The part houses a drone's slide-in battery, closes four arm hinges from above and carries the flight board. Datum: middle plane, battery's front face, chassis floor (height 0).

- Battery: 32.6 wide, 14.9 high, enters from behind. Canopy ribs guide its top from 44.8 aft.
- Connector: 11 wide, 7.8 high, 0.4 to 4.3 ahead.
- Front pivots: 24 to each side, 11.8 ahead. Supporting shelf at 14.3; the hub needs a plate at 21.8; the 4.6 pin ends at 23.0.
- Rear pivots: 24 to each side, 50.2 aft; pins end flush with the floor.
- Each pin takes a 1.7 mm screw from above.
- Chassis towers: 23 to each side, 25.3 ahead, top at 21.8, with 5.7 spigots.
- Front detents: 2.8 mm springs and sliders 5.7 × 3, pushing outward with 11 to 17 N at height 19.95.
- Flight board: underside at 20.4; screws 12.8 to each side, 12.7 and 30.3 aft.
- Landing: 10 N upward, 83 mm out from a front pivot.
- 100,000 a year.

The landing load sets the front end. 10 N at 83 mm is 830 N·mm, and shelf and upper plate are 8.7 mm apart between their middles, so each takes about 95 N sideways. I join both upper plates in one bridge, so that left and right loads meet in it. It is 1.2 mm thick, with two ribs across and 2 mm more over each pivot for the screw's head. Straps reach forward to the towers.

Behind it a tunnel with 1.1 mm walls clears the battery's top by 0.25 mm. Its roof stops where the canopy's ribs take over. Ears 2 mm thick reach out over the rear pivots.

Injection-moulded ABS suits so many features in one piece. The core draws downward out of the tunnel. The two detent bores lie across that direction, so a slide from each side forms them, leaving a 1.2 mm web in the middle for both springs to push on. Windows in the tube catch the sliders' barbs. Four posts on the roof carry the flight board.

The model, in build123d:

```python
"""Battery bay. y points aft and z up; the battery's front face lies at y = -15, the chassis floor at z = 24.2."""

import math
from build123d import *

WALL = 1.1
DRAFT, CORE_DRAFT = 0.7, 0.55
BOSS_D = 3.6
PILOT_D = 1.35
SCREW_HOLE_D = 2.0
PIVOT_X, FRONT_PIVOT_Y, REAR_PIVOT_Y = 24, -26.8, 35.2
FRONT_HUB_Z, REAR_HUB_Z = 38.8, 15.8
HUB_R = 6.2
HUB_H = 7
HUB_PLAY = 0.2
PIN_D = 4.6
PLATE_T = 1.2
EAR_T = 2
DETENT_NOSE_R = 1.5
DETENT_Z = 5.35
DETENT_BORE, DETENT_TUBE_X, DETENT_WEB = (5.6, 3.1), 17, 0.6  # the bore's width and height at its blind end
DETENT_LEG = 8
DETENT_HOOK = 6.6
DETENT_OUT = 0.3
NOTCH_R = 4.5
NOTCH_FLANK = 54
DETENT_PAST = 4  # each notch lies 0.47 mm past its stop, twice the play of pin and hub, so that the pin stays on the flank and presses the arm home
SPRING_L = 10.3
DETENT_SEAT_X = DETENT_WEB + SPRING_L
DETENT_SEATED_R = (NOTCH_R * math.sin(math.radians(NOTCH_FLANK)) + DETENT_NOSE_R) / math.sin(math.radians(NOTCH_FLANK - DETENT_PAST))  # from the pivot to the middle of the nose
DETENT_LIFT = HUB_R + DETENT_NOSE_R - DETENT_SEATED_R
CANOPY_SCREWS = [(23, -40.3, 46.1), (23.5, 26, 24.6)]  # x, y, height of the head's seat
SPIGOT_D = 5.7
SPLIT_Z = REAR_HUB_Z + HUB_H + HUB_PLAY
FLOOR_Z = SPLIT_Z + PLATE_T
BRIDGE_Z = FRONT_HUB_Z + HUB_H + HUB_PLAY
PACK_HALF = 16.3
PACK_FRONT = -15
PACK_SPLIT = 32
PACK_TOP = 39.1
BAY_PLAY, BAY_END, EAR_R = 0.25, 26, 4.4
BAY_HALF, BAY_FRONT, BAY_TOP = PACK_HALF + BAY_PLAY + WALL, PACK_FRONT - 0.1 - WALL, PACK_TOP + BAY_PLAY + WALL
HEADER_W = 11
FLIGHT_AT = (0, 6.5, 44.6)
FLIGHT_HOLES = (12.8, 8.8)


def tan(degrees):
    return math.tan(math.radians(degrees))


def sides(shape):
    return [shape, shape.mirror(Plane.YZ)]


def rectangle(x0, x1, y0, y1, r=0):
    return [(x0, y0, r), (x1, y0, r), (x1, y1, r), (x0, y1, r)]


def outline(points, z=0, inset=0):
    """A closed wire through anticlockwise corners (x, y, radius), moved inward by inset."""
    corners = [Vector(p[0], p[1], z) for p in points]
    runs = []
    for k, corner in enumerate(corners):
        come, go = (corner - corners[k - 1]).normalized(), (corners[(k + 1) % len(corners)] - corner).normalized()
        corner += Vector(0, 0, 1).cross(come + go) * (inset / (1 + come.dot(go)))
        turn = math.atan2(come.cross(go).Z, come.dot(go))
        if len(points[k]) < 3 or not points[k][2]:
            runs.append([corner])
            continue
        radius = max(points[k][2] - inset * math.copysign(1, turn), 0.25)
        reach = radius * math.tan(abs(turn) / 2)
        runs.append([corner - come * reach, corner + (go - come).normalized() * (radius / math.cos(turn / 2) - radius), corner + go * reach])
    edges = []
    for run, following in zip(runs, runs[1:] + runs[:1]):
        if len(run) == 3:
            edges.append(Edge.make_three_point_arc(*run))
        edges.append(Edge.make_line(run[-1], following[0]))
    return Wire(edges)


def ruled(wires):
    return Solid.make_loft(list(wires), ruled=True)


def prism(points, root, tip, draft=DRAFT, inset=0):
    """An outline that has its size at the tip and grows toward the root."""
    return ruled([outline(points, root, inset - abs(tip - root) * tan(draft)), outline(points, tip, inset)])


def post(x, y, root, tip, d, draft=DRAFT):
    """A round boss or core pin, d across at its tip."""
    length, way = abs(tip - root), math.copysign(1, tip - root)
    plane = Plane((x, y, root), z_dir=(0, 0, way))
    return Solid.make_cone(d / 2 + length * tan(draft), d / 2, length, plane) if draft else Solid.make_cylinder(d / 2, length, plane)


def across(profile, half=150):
    """A side profile (y, z) drawn out across the body."""
    return Solid.extrude(Face(Plane.YZ.offset(-half) * outline(profile)), (2 * half, 0, 0))


def cut(*shapes):
    add(list(shapes), mode=Mode.SUBTRACT)


def pairs(x, y):
    return [(x, y), (-x, y)]


def board_holes(at, holes):
    return [(at[0] + sx * holes[0], at[1] + sy * holes[1]) for sx in (1, -1) for sy in (1, -1)]


def detent_cores(y, hub_z):
    """The two bores for springs and detent pins; side cores form them."""
    width, height = DETENT_BORE
    bore = prism(rectangle(-width / 2, width / 2, -height / 2, height / 2), DETENT_TUBE_X + 0.5, DETENT_WEB, CORE_DRAFT)
    return sides(Plane((0, y, hub_z + DETENT_Z), x_dir=(0, 1, 0), z_dir=(1, 0, 0)) * bore)


def add_detent_tube(y, hub_z):
    (half, low), z = (size / 2 + 1.2 for size in DETENT_BORE), hub_z + DETENT_Z
    add(prism(rectangle(-DETENT_TUBE_X, DETENT_TUBE_X, y - half, y + half), hub_z + HUB_H + HUB_PLAY + 0.3, z - low))
    cut(*detent_cores(y, hub_z))
    ends = DETENT_SEAT_X - DETENT_LEG - DETENT_LIFT - 0.3, DETENT_SEAT_X - DETENT_HOOK + DETENT_OUT
    for way in (1, -1):  # windows for the pins' barbs
        cut(*sides(prism(rectangle(*ends, *sorted((y + way * (half - 1.4), y + way * (half + 0.4)))), z - low - 0.5, hub_z + HUB_H + HUB_PLAY)))


def bay_tunnel(share=0.0):
    half = BAY_HALF - WALL * share
    return prism(rectangle(-half, half, BAY_FRONT - 5 + (5 + WALL) * share * (share > 0), REAR_PIVOT_Y + EAR_R + 8 * share), FLOOR_Z - share, BAY_TOP - WALL * share)


def before_bay():
    """The room in front of the bay's end wall, under the bridge."""
    return prism(rectangle(-60, 60, -80, BAY_FRONT - 0.4), FLOOR_Z - 30, BRIDGE_Z)


def bay_cutaway():
    """The roof ends here, where the canopy comes down."""
    return across([(BAY_END + 7, 31), (60, 31), (60, 50), (BAY_END - 2, 50)])


def header_notch():
    return prism(rectangle(-HEADER_W / 2 - 0.3, HEADER_W / 2 + 0.3, BAY_FRONT - 3, PACK_FRONT + 1), FLOOR_Z - 1, PACK_SPLIT + 0.4)


half, (tower_x, tower_y, _) = BAY_HALF, CANOPY_SCREWS[0]
with BuildPart() as bay:
    add(bay_tunnel())
    add(sides(prism(rectangle(11, half - 0.2, BAY_FRONT - 3, PACK_FRONT - 0.1), BAY_TOP - 0.2, BRIDGE_Z + PLATE_T)))
    cut(before_bay(), bay_cutaway())
    with BuildSketch(Plane.XY.offset(BRIDGE_Z)):  # the bridge
        with Locations((0, FRONT_PIVOT_Y)):
            SlotCenterToCenter(2 * PIVOT_X, 2 * EAR_R)
        with Locations(*pairs((10.8 + half) / 2, (FRONT_PIVOT_Y + BAY_FRONT) / 2)):
            Rectangle(half - 11.2, BAY_FRONT - FRONT_PIVOT_Y)
        with Locations(*pairs(tower_x, (tower_y + FRONT_PIVOT_Y) / 2)):  # straps to the chassis's towers
            SlotCenterToCenter(FRONT_PIVOT_Y - tower_y, 2 * EAR_R - 0.2, rotation=90)
        with Locations(*pairs(tower_x, tower_y)):
            Circle(SPIGOT_D / 2 + 0.12, mode=Mode.SUBTRACT)
    extrude(amount=PLATE_T)
    with BuildSketch(Plane.XY.offset(FLOOR_Z)):  # ears over the rear pivots
        with Locations((0, REAR_PIVOT_Y)):
            SlotCenterToCenter(2 * PIVOT_X, 2 * EAR_R - 2)
    extrude(amount=EAR_T)
    cut(bay_tunnel(1), header_notch())
    add_detent_tube(FRONT_PIVOT_Y, FRONT_HUB_Z)
    add(sides(prism(rectangle(half - 1.9, half - 0.8, FRONT_PIVOT_Y + DETENT_BORE[0] / 2 + 0.7, BAY_FRONT), BRIDGE_Z + 0.3, FRONT_HUB_Z + DETENT_Z - 2)))  # webs from tunnel to bridge
    add(sides(prism(rectangle(13, PIVOT_X + 3.9, FRONT_PIVOT_Y - 3.9, FRONT_PIVOT_Y + 3.9, 3.6), BRIDGE_Z + 0.5, BRIDGE_Z + PLATE_T + EAR_T)))
    add([prism(rectangle(-17, 17, y - 0.5, y + 0.5), BRIDGE_Z + 0.5, BRIDGE_Z + PLATE_T + WALL) for y in (FRONT_PIVOT_Y - 2.3, FRONT_PIVOT_Y + 2.3)])
    cut(*sides(post(PIVOT_X, FRONT_PIVOT_Y, BRIDGE_Z - 1, BRIDGE_Z + PLATE_T, PIN_D + 0.1, 0)))
    cut(*[post(x, y, z, z + PLATE_T + EAR_T + 1, SCREW_HOLE_D, 0) for y, z in ((FRONT_PIVOT_Y, BRIDGE_Z), (REAR_PIVOT_Y, SPLIT_Z)) for x in (PIVOT_X, -PIVOT_X)])
    for x, y in board_holes(FLIGHT_AT, FLIGHT_HOLES):
        add(post(x, y, BAY_TOP - 0.2, FLIGHT_AT[2], BOSS_D))
        cut(post(x, y, FLIGHT_AT[2] + 1, BAY_TOP - 0.4, PILOT_D, 0))

result = bay.part
```
